This is the short trial cup that carries a prosthetic hand at first fittings. Datum: the centre of its outer end face, with the axis running into the cup.

- The hand, on a leather shim, bears on the end face over about 42 by 34 mm.
- An M8 bolt on the axis (9 mm hole) is put in from inside. Washer 24 × 2 mm, springs 16 mm across and 6 mm high, head 14 × 4.4 mm. Clamp 1010 N.
- A cap, 29 × 2 mm, covers the head flush; a foam pad lies on it.
- Two 4 mm pins reach 6.5 mm in, opposite each other at 16 mm radius. The hand's turn must be settable by at least 20° each way.
- A push of 100 N acts on the hand 83 mm outside the end face.
- Cup at least 30 mm deep above its floor; overall at most 75 mm long and 60 mm across.
- 50 a year.

The bolt's hardware decides the floor. Washer, springs and head stack to about 12.3 mm, so a 13 mm well sits over 4 mm of solid plastic, with the 2 mm cap recess on top: 19 mm in all. The washer spreads 1010 N to about 2.7 MPa.

I print it in PLA, standing on its end face. That face comes out flat, and well and cup open upward without supports. Three pairs of pin holes, 25 degrees apart, set the turn. They leave about 1.5 mm of wall to the well and are 2 mm deeper than the pins, so the joint can settle.

The wall thins from 2.8 mm at the floor to 2.2 mm at the rim. At its foot the push gives 100 N × 102 mm over a section modulus of about 3,700 mm³, some 2.8 MPa across the layers. The rim is trimmed on a curve and rounded by 1 mm.

CAD program (CadQuery, mm):

```python
"""Socket. Its axis is x, from the outside of the end plate."""

import math

import cadquery as cq

LEAD_IN = 0.4
BOLT_HOLE = 9
PIN_D, PIN_LENGTH, PIN_CIRCLE, PIN_TURNS = 4, 16, 32, (-25, 0, 25)
PIN_PLAY = 0.3
PIN_ROOM = 2
SHIM_T = 3
PIN_DEPTH = (PIN_LENGTH - SHIM_T) / 2
SOCKET_LENGTH, SOCKET_NEAR, SOCKET_FAR = 64, (24.5, 20.5), (26.5, 22.5)
SOCKET_WALL, SOCKET_FLOOR, SOCKET_SHOULDER = 2.2, 19, 3.5
SOCKET_TRIM = [(53, -28), (55, -20), (56.5, -10), (60, -1), (61.5, 7), (60.5, 16), (58, 28)]
WELL_D, WELL_FLOOR, CAP_D, CAP_T, CAP_PLAY = 24.6, 4, 29, 2, 0.4


def turned(x, z, angle):
    a = math.radians(angle)
    return (x * math.cos(a) - z * math.sin(a), x * math.sin(a) + z * math.cos(a))


def pin_places(turn=0):
    return [turned(PIN_CIRCLE / 2, 0, turn + side) for side in (0, 180)]


def oval(start, wall):
    (a, b), (c, d) = SOCKET_NEAR, SOCKET_FAR
    return (
        cq.Workplane("YZ", origin=(start, 0, 0))
        .ellipse(a - wall, b - wall)
        .workplane(offset=SOCKET_LENGTH - start)
        .ellipse(c - wall, d - wall)
        .loft(combine=False)
    )


trim = (
    cq.Workplane("XY")
    .moveTo(*SOCKET_TRIM[0])
    .spline(SOCKET_TRIM[1:], includeCurrent=True)
    .lineTo(SOCKET_LENGTH + 1, SOCKET_TRIM[-1][1])
    .lineTo(SOCKET_LENGTH + 1, SOCKET_TRIM[0][1])
    .close()
    .extrude(30, both=True)
)

socket = (
    oval(0, 0)
    .faces("<X")
    .edges()
    .fillet(SOCKET_SHOULDER)
    .cut(oval(SOCKET_FLOOR, SOCKET_WALL))
    .cut(trim)
)
socket = socket.edges().filter(lambda e: e.BoundingBox().xmin > SOCKET_LENGTH / 2).fillet(1)

for x, d, depth in (
    (SOCKET_FLOOR, CAP_D + CAP_PLAY, CAP_T),
    (SOCKET_FLOOR - CAP_T, WELL_D, SOCKET_FLOOR - CAP_T - WELL_FLOOR),
    (WELL_FLOOR, BOLT_HOLE, WELL_FLOOR),
):
    socket = (
        socket.copyWorkplane(cq.Workplane("YZ", origin=(x, 0, 0)))
        .pushPoints([(0, 0)])
        .cskHole(d, d + 2 * LEAD_IN, 90, depth)
    )

socket = (
    socket.copyWorkplane(cq.Workplane(cq.Plane((0, 0, 0), (0, 1, 0), (-1, 0, 0))))
    .pushPoints([at for turn in PIN_TURNS for at in pin_places(turn)])
    .cskHole(PIN_D + PIN_PLAY, PIN_D + PIN_PLAY + 2 * LEAD_IN, 90, PIN_DEPTH + PIN_ROOM)
)

result = socket
```
